Behind a servo motor's rear bearing we need a housing for the resolver and the cable connections. Datum: the face that seats in the rear bracket, and the shaft's axis; x points to the side where the cables leave.

The bracket offers a 68 JS7 register, 4.2 mm deep with an O-ring, three M4 threads on a 26 mm radius at 90°, 210° and 330°, and a 3 mm dowel at (-24.5, 0) mm. Four M4 screws hold the bracket itself, at (38, 21) mm and every 90° from there; their heads, 7 mm across, end 0.5 mm behind the datum. The bearing, 28 mm across in an open bore, ends 2.5 mm ahead of the datum; a wave washer of 40 N needs 1.4 mm between it and you. The resolver's stator, 37 mm across and 16 long, starts 5 mm behind the datum and is turned to zero, then clamped. The shaft ends at 28 mm.

Leads arrive through the bracket at x = 22 to 32 mm; the motor's lie in a duct 18.6 mm wide, which holds their connector and ends 3 mm behind the datum. Three connectors, 24 mm long, are reached from the rear. The power cable's earth core ends in a ring lug, which needs an M4 screw of its own in the housing. Two cables leave forward through M16 x 1.5 glands with 6 mm of thread, past a body 42 mm from the axis; you may reach 80 mm there. IP67; 5,000 a year.

One die casting in A380 makes the resolver's seat and the cable box together, which saves a sealed joint. Only seats, holes and sealing faces are machined.

The box reaches 70 mm from the axis and 26 mm forward of the datum, beside the motor's body. A window in the floor lets the leads through, and the connectors start 7 to 8 mm ahead of the datum, so the housing can end level with the shaft at 28 mm. The cover needs a recess over the shaft's end, 1 mm deep, to clear it. The box's front wall is 6 mm thick, enough for the glands' whole thread.

In front, a ring 27.6 mm across reaches 1.1 mm into the bearing's bore and leaves the 1.4 mm for the washer. The resolver's 37 mm seat is 15.7 mm deep for a 16 mm stator, so a clamp ring on three M3 screws bears on the stator before it touches its bosses.

The rear rim is at least 4 mm wide. Along its middle, inside the cover's five screws, runs a groove of 2 x 1.15 mm that squeezes a 1.5 mm cord by 23 %.

CAD program (build123d, mm):

```python
"""Rear housing. z = 0 is the datum; z points to the rear, and x to the cable box.

A name that ends in _AT or _END is a distance behind the motor's front mounting face, which lies 159 ahead of the datum.
"""

import math
from functools import cache
from build123d import *

M3 = 3
M3_CORE = 2.5
M4 = 4
M4_CORE = 3.3
M4_CLEAR = 4.5
DOWEL_D = 3
SLIP = 0.04
GLUE_GAP = 0.1
LEAD_IN = 0.5
DRAFT_OUT = 1
DRAFT_DEEP = 1.5
STOCK = 0.5
RING_GROOVE_W = 2
RING_GROOVE_DEEP = 1.15
FLANGE_T = 7.5
BODY = 84
OCTAGON_SIDE = 31
EDGE_R = 1.2
FRAME_L = 140
REAR_BRACKET_L = 15.7
SEAM = 0.3
NOTCH_R = 33.5  # floor of the notches for the rear screws' heads
REAR_BEARING, REAR_BEARING_IN = (12, 28, 8, 17.1), 1  # 6001, which lies behind a lead-in of the bore
REAR_SEAT = 11.5
REGISTER_D = 68
WINDOW_R, WINDOW_SIDE, WINDOW_CORNER = 32.6, [(22, 4.5), (26.5, 9.8)], 1  # passes the lead duct with its socket, and the brake's plug
HOUSING_SCREW_R, HOUSING_SCREWS, HOUSING_SCREW_START = 26, 3, 90
DOWEL_PLACE = (-24.5, 0)
WAVE_OD = 27.6
WAVE_ROOM = 1.4
HOUSING_END, WALL = 187, 3
BOX_REACH, BOX_H, BOX_AT, BOX_CORNER, BOX_EDGE = 70, 46, 133, 3, 1.8
GLAND_PLACES = [(56, 11.5), (56, -11.5)]  # signal, power
ROOM_D, ROOM_CORNER, WELL_D, BOSS_D, BOX_STEP, BOX_INNER_CORNER = 73, 1.2, 60, 8, 0.8, 2
LAND = 4  # the rim's least width: the gasket's groove runs along its middle, inside the screws
BOSS_POCKET_R, BOSS_POCKET_D, BOSS_POCKET_DEEP, BOSS_CHANNEL, BOSS_CHANNEL_X = 38, 5, 8, (6, 3.6), 43.6  # core out the bosses of the cover's screws
THRUST_BORE = 22.5  # of the ring that reaches into the bearing's bore and presses the wave washer
RESOLVER_D = 37
RESOLVER_L = 16
RESOLVER_AT = 164
RESOLVER_BOSS_D = 43
CLAMP_D = 53
CLAMP_R = 22.5
CLAMP_SCREWS = 3
CLAMP_START = 30
CLAMP_DRAW = 0.3
EARTH_PLACE = (18.5, -22)
EARTH_AT = 172
COVER_SCREWS = [(-37, 0), (11, 36), (47, 18), (47, -18), (-11, -36)]
BLIND_THREAD, BLIND_DRILL = 9, 12
GLAND_THREAD = 16
GLAND_CORE = 14.5
GLAND_THREAD_L = 6
GLAND_TAP, GLAND_DRILL = 9, 12  # depths in the cable box
REAR_BRACKET_AT = FLANGE_T + FRAME_L
REAR_BEARING_AT = REAR_BRACKET_AT + REAR_BEARING_IN
REAR_BEARING_END = REAR_BEARING_AT + REAR_BEARING[2]
HOUSING_AT = REAR_BRACKET_AT + REAR_SEAT
HOUSING_L = HOUSING_END - HOUSING_AT
HOUSING_FLOOR = REAR_BRACKET_L + SEAM - REAR_SEAT
THRUST_L = HOUSING_AT - REAR_BEARING_END - WAVE_ROOM
BOX_FRONT = BOX_AT - HOUSING_AT
BOX_STEP_AT = HOUSING_AT + HOUSING_FLOOR + WALL + 1
RESOLVER_END = RESOLVER_AT + RESOLVER_L
CLAMP_SEAT = RESOLVER_END - CLAMP_DRAW - HOUSING_AT
UP = (Align.CENTER, Align.CENTER, Align.MIN)


def turned(point, angle):
    c, s = math.cos(math.radians(angle)), math.sin(math.radians(angle))
    return (point[0] * c - point[1] * s, point[0] * s + point[1] * c)


def around(point, count, start=0):
    return [turned(point, start + 360 * k / count) for k in range(count)]


def lean(depth, angle):
    return depth * math.tan(math.radians(angle))


HOUSING_PLACES = around((HOUSING_SCREW_R, 0), HOUSING_SCREWS, HOUSING_SCREW_START)
CLAMP_PLACES = around((CLAMP_R, 0), CLAMP_SCREWS, CLAMP_START)


def lathe(points):
    """The solid that a half section of (radius, z) points gives about z."""
    with BuildPart() as part:
        with BuildSketch(Plane.XZ):
            Polygon(*points, align=None)
        revolve(axis=Axis.Z)
    return part.part


def blind_thread(d, core, thread, drill):
    """A tapped hole that goes down from z = 0, with the drill's point."""
    return lathe([(0, 0), (d / 2, 0), (d / 2, -thread), (core / 2, -thread), (core / 2, -drill), (0, -drill - lean(core / 2, 20))])


def drafted(outline, top, bottom, angle):
    """The outline at z = top, drawn down to z = bottom and narrowing by the draft angle."""
    with BuildPart() as prism:
        with BuildSketch(Plane.XY.offset(bottom)):
            add(outline)
        extrude(amount=top - bottom)
        draft(prism.faces().sort_by(Axis.Z)[1:-1], Plane.XY.offset(top), -angle)
    return prism.part


def octagon_corners(notches):
    """The rear's outline; each angle in notches has a notch for a rear screw's head."""
    half, side = BODY / 2, OCTAGON_SIDE / 2
    notch = [(NOTCH_R, side), (NOTCH_R, half + side - NOTCH_R)]
    return [turned(p, a) for a in range(0, 360, 90) for p in [(half, -side), (half, side), *(notch if a in notches else [])]]


def rounded_outline(corners, radius):
    with BuildSketch() as outline:
        Polygon(*corners, align=None)
        fillet(outline.vertices(), radius)
    return outline.sketch


def sharp_corners(sketch):
    """The vertices at which an outline has a kink."""
    def leaving(vertex):
        return [sign * (edge % end) for edge in sketch.edges() for end, sign in ((0, 1), (1, -1)) if (edge @ end - Vector(vertex)).length < 0.001]

    return [vertex for vertex in sketch.vertices() if sum(leaving(vertex), Vector()).length > 0.01]


def window_outline():
    side = [*WINDOW_SIDE, (BODY, WINDOW_SIDE[-1][1])]
    with BuildSketch() as window:
        Polygon(*[(x, -y) for x, y in side], *reversed(side), align=None)
        Circle(WINDOW_R, mode=Mode.INTERSECT)
        fillet(window.vertices(), WINDOW_CORNER)
    return window.sketch


def box_outline(inset, start=BODY / 2, corner=None):
    """The cable box from start to its outer wall, drawn in by inset all round."""
    with BuildSketch() as box:
        with Locations(((start + BOX_REACH) / 2, 0)):
            RectangleRounded(BOX_REACH - start - 2 * inset, BOX_H - 2 * inset, corner or BOX_CORNER - inset)
    return box.sketch


HOUSING_NOTCHES = (90, 180, 270)


def room_outline(outset=0):
    """One room for the resolver and the connectors. It keeps the rim's width from the notches, and from the cover's screws."""
    rim = LAND - outset
    with BuildSketch() as room:
        Circle(ROOM_D / 2 + outset)
        add(box_outline(rim, 0, BOX_INNER_CORNER + outset))
        fillet([v for v in room.vertices() if v.X < BODY / 2], rim)
        with Locations(*[Location(turned((NOTCH_R + LAND, OCTAGON_SIDE / 2 + LAND), a), a) for a in HOUSING_NOTCHES]):
            RectangleRounded(2 * (LAND + rim), 2 * (LAND + rim), rim, mode=Mode.SUBTRACT)
        with Locations(*COVER_SCREWS):
            Circle(M4 / 2 + rim, mode=Mode.SUBTRACT)
        fillet(sharp_corners(room), ROOM_CORNER + outset)
    return room.sketch


@cache
def housing_casting():
    """The rear housing as it leaves the die; z = 0 is the face that seats in the rear bracket."""
    top, shelf, box_floor = HOUSING_L + STOCK, HOUSING_FLOOR + WALL, BOX_FRONT + GLAND_THREAD_L
    spigot, thrust, boss = REGISTER_D / 2 + STOCK, WAVE_OD / 2 + STOCK, RESOLVER_BOSS_D / 2
    with BuildPart() as casting:
        with BuildSketch(mode=Mode.PRIVATE) as outline:
            add(rounded_outline(octagon_corners(HOUSING_NOTCHES), EDGE_R))
            add(box_outline(0, 0))
        add(drafted(outline.sketch, top, HOUSING_FLOOR, DRAFT_OUT))
        add(drafted(box_outline(lean(top - HOUSING_FLOOR, DRAFT_OUT)), HOUSING_FLOOR, BOX_FRONT - STOCK, DRAFT_OUT))  # the box reaches forward beside the frame
        fillet(casting.faces().sort_by(Axis.Z)[0].edges(), BOX_EDGE)
        with BuildSketch(Plane.XZ):  # spigot and thrust ring
            Polygon((0, -THRUST_L - STOCK), (thrust, -THRUST_L - STOCK), (thrust + 0.1, -STOCK), (spigot, -STOCK), (spigot + 0.1, HOUSING_FLOOR), (0, HOUSING_FLOOR), align=None)
        revolve(axis=Axis.Z)
        add(drafted(room_outline(), top, shelf, DRAFT_DEEP), mode=Mode.SUBTRACT)
        with BuildSketch(mode=Mode.PRIVATE) as shaft:  # the box's deep part
            add(box_outline(LAND + BOX_STEP, corner=BOX_INNER_CORNER))
            with Locations(*COVER_SCREWS):
                Circle(M4 / 2 + LAND + BOX_STEP, mode=Mode.SUBTRACT)
            fillet(sharp_corners(shaft), ROOM_CORNER)
        add(drafted(shaft.sketch, BOX_STEP_AT - HOUSING_AT, box_floor, DRAFT_DEEP), mode=Mode.SUBTRACT)
        with BuildSketch(Plane.XZ):  # well for the screws' heads
            Polygon((0, HOUSING_FLOOR), (WELL_D / 2, HOUSING_FLOOR), (WELL_D / 2 + 0.2, shelf + 1), (0, shelf + 1), align=None)
        revolve(axis=Axis.Z, mode=Mode.SUBTRACT)
        with BuildSketch(Plane.XY.offset(CLAMP_SEAT + STOCK)):  # resolver seat with three screw bosses
            Circle(boss - 0.4)
            with Locations(*CLAMP_PLACES):
                Circle(M3)
        extrude(amount=HOUSING_FLOOR - CLAMP_SEAT - STOCK, taper=-DRAFT_DEEP)
        with Locations(*[Vector(p).normalized() * BOSS_POCKET_R + (0, 0, HOUSING_FLOOR) for p in COVER_SCREWS if p[0] < BODY / 2]):
            Cone(BOSS_POCKET_D / 2, BOSS_POCKET_D / 2 - 0.4, BOSS_POCKET_DEEP, align=UP, mode=Mode.SUBTRACT)
        with BuildSketch(mode=Mode.PRIVATE) as outline:
            RectangleRounded(*BOSS_CHANNEL, 1)
        channel, pin = drafted(outline.sketch, HOUSING_FLOOR, BOX_FRONT - STOCK, -DRAFT_OUT), BOSS_CHANNEL[1] / 2 - 0.1
        with Locations(*[(BOSS_CHANNEL_X, y) for x, y in COVER_SCREWS if x > BODY / 2]):  # the box's two bosses are cored from the side that faces the frame
            add(channel, mode=Mode.SUBTRACT)
            with Locations((BOSS_CHANNEL[0] / 2 - BOSS_CHANNEL[1] / 2, 0, HOUSING_FLOOR)):
                Cone(pin, pin - 0.3, BOSS_POCKET_DEEP, align=UP, mode=Mode.SUBTRACT)
        with Locations((*EARTH_PLACE, HOUSING_FLOOR)):  # earth boss
            Cone(BOSS_D / 2 + 0.4, BOSS_D / 2, EARTH_AT + STOCK - HOUSING_AT - HOUSING_FLOOR, align=UP)
        with Locations(*[(*p, top) for p in COVER_SCREWS], (*EARTH_PLACE, EARTH_AT + STOCK - HOUSING_AT)):  # cored leads for the tap drill
            Cone(M4_CORE / 2 - 0.4, M4_CORE / 2 - 0.1, BLIND_THREAD - 1, align=(Align.CENTER, Align.CENTER, Align.MAX), mode=Mode.SUBTRACT)
        with BuildSketch(Plane.XZ):
            seat, hole = RESOLVER_AT + STOCK - HOUSING_AT, THRUST_BORE / 2
            Polygon((0, -THRUST_L - STOCK), (hole, -THRUST_L - STOCK), (hole + 0.3, seat), (RESOLVER_D / 2 - STOCK - 0.4, seat), (RESOLVER_D / 2 - STOCK, top), (0, top), align=None)
        revolve(axis=Axis.Z, mode=Mode.SUBTRACT)
        with BuildSketch(Plane.XY.offset(-STOCK)):  # window for the leads
            add(window_outline())
        extrude(amount=shelf + 2 * STOCK, taper=-DRAFT_DEEP, mode=Mode.SUBTRACT)
    return casting.part


def gasket_path():
    return room_outline(LAND / 2).face().outer_wire()


spigot, seat, thrust = (REGISTER_D - SLIP) / 2, RESOLVER_D / 2, WAVE_OD / 2
shoulder = RESOLVER_AT - HOUSING_AT
with BuildPart() as housing:
    add(housing_casting())
    split(bisect_by=Plane.XY.offset(HOUSING_L), keep=Keep.BOTTOM)
    split(bisect_by=Plane.XY.offset(BOX_FRONT), keep=Keep.TOP)
    with BuildSketch(Plane.XZ):  # spigot, thrust ring and the resolver's seat
        Polygon((0, -THRUST_L - 1), (spigot + 1, -THRUST_L - 1), (spigot + 1, HOUSING_FLOOR), (spigot, HOUSING_FLOOR), (spigot, LEAD_IN), (spigot - LEAD_IN, 0),
                (thrust, 0), (thrust, -THRUST_L), (0, -THRUST_L), align=None)
        Polygon((0, shoulder), (seat, shoulder), (seat, CLAMP_SEAT - LEAD_IN), (seat + LEAD_IN, CLAMP_SEAT), (CLAMP_D / 2, CLAMP_SEAT),
                (CLAMP_D / 2, HOUSING_L), (0, HOUSING_L), align=None)
    revolve(axis=Axis.Z, mode=Mode.SUBTRACT)
    path = Pos(0, 0, HOUSING_L) * gasket_path()
    with BuildSketch(Plane(path @ 0, x_dir=(0, 0, 1), z_dir=path % 0)):  # groove for the cover's gasket
        Rectangle(2 * RING_GROOVE_DEEP, RING_GROOVE_W)
    sweep(path=path, mode=Mode.SUBTRACT)
    with Locations((*EARTH_PLACE, EARTH_AT - HOUSING_AT)):
        Cylinder(BOSS_D / 2 + 0.25, 2 * STOCK, align=UP, mode=Mode.SUBTRACT)
        add(blind_thread(M4, M4_CORE, BLIND_THREAD - 1, BLIND_DRILL - 1), mode=Mode.SUBTRACT)
    with Locations(*[(*p, HOUSING_L) for p in COVER_SCREWS]):
        add(blind_thread(M4, M4_CORE, BLIND_THREAD, BLIND_DRILL), mode=Mode.SUBTRACT)
    with Locations(*[(*p, CLAMP_SEAT) for p in CLAMP_PLACES]):
        add(blind_thread(M3, M3_CORE, BLIND_THREAD - 1, BLIND_DRILL - 1), mode=Mode.SUBTRACT)
    with Locations(*HOUSING_PLACES):
        Hole(M4_CLEAR / 2, HOUSING_FLOOR)
    with Locations(DOWEL_PLACE):
        Hole((DOWEL_D + GLUE_GAP) / 2, HOUSING_FLOOR)
    with Locations(*[Location((*p, BOX_FRONT), (180, 0, 0)) for p in GLAND_PLACES]):
        add(blind_thread(GLAND_THREAD, GLAND_CORE, GLAND_TAP, GLAND_DRILL), mode=Mode.SUBTRACT)

result = housing.part
```
